Lab staff fill a cold trap by pouring liquid nitrogen from a hand-held flask into this funnel, on top of the machine. It stands on a stainless socket 25 mm across with a 14 mm well, to which it is joined for good. The tank below holds 0.5 litre, and one full funnel must not overfill it when empty. An instrument case stands 61.6 mm from the funnel's axis on one side. The metal goes from room temperature to −196 °C within seconds, many times a week. Production is 40 a year.

The funnel should hold nearly a tankful, but not more. A cone with a 110 mm mouth and 110 mm height holds about 0.42 litre, and it clears the instrument case by over 5 mm.

The material is 304, which stays tough at −196 °C and welds to the socket. At 0.8 mm the cone weighs about 0.16 kg, so cooling it boils away less than 0.1 litre.

The cone ends in a foot with a 12 mm outlet, flat to 18.8 mm across, where the bend into the cone begins. The foot rests on the socket's rim and gives the weld a flat joint, and the outlet is narrower than the well below, so the stream falls clear of the edge.

For 40 a year, spinning needs only a turned former, while drawing would need dies. So deep a cone is spun in three stages, with annealing between them.

The model, in build123d:

```python
"""Funnel."""

from build123d import *

FILL_PIPE_BORE = 12
FUNNEL_D = 110
FUNNEL_H = 110
FUNNEL_T = 0.8
FUNNEL_FOOT = 22
FUNNEL_R = 2
FUNNEL_LINE = [(FILL_PIPE_BORE / 2, FUNNEL_T / 2), (FUNNEL_FOOT / 2, FUNNEL_T / 2, FUNNEL_R), (FUNNEL_D / 2, FUNNEL_H)]
Z = Vector(0, 0, 1)


def profile(points, plane=Plane.XY):
    """The face inside the points (u, v); a third number rounds that corner."""
    face = Face(Wire.make_polygon([p[:2] for p in points]))
    for u, v, r in (p for p in points if len(p) > 2 and p[2]):
        face = face.fillet_2d(r, [face.vertices().sort_by_distance((u, v, 0))[0]])
    return face.moved(plane.location)


def folded(line, t):
    """The outline of a sheet of thickness t folded along its middle line; a third number is a bend's inside radius, else t."""
    spots = [Vector(p[:2]) for p in line]
    ways = [(b - a).normalized() for a, b in zip(spots, spots[1:])]
    sides = {1: [], -1: []}
    for p, spot, before, after in zip(line, spots, [ways[0], *ways], [*ways, ways[-1]]):
        mitre, bend = Z.cross(before + after) / (1 + before.dot(after)), before.cross(after).Z
        for side, points in sides.items():
            corner = spot + mitre * (side * t / 2)
            points.append((corner.X, corner.Y, (p[2] if len(p) > 2 else t) + t * (side * bend < 0) if abs(bend) > 1e-6 else 0))
    return sides[1] + sides[-1][::-1]


def turn(points, arc=360, mode=Mode.ADD):
    """A profile (r, z) revolved about z."""
    revolve(profile(points, Plane.XZ), Axis.Z, arc, mode=mode)


with BuildPart() as funnel:
    turn(folded(FUNNEL_LINE, FUNNEL_T))

result = funnel.part
```
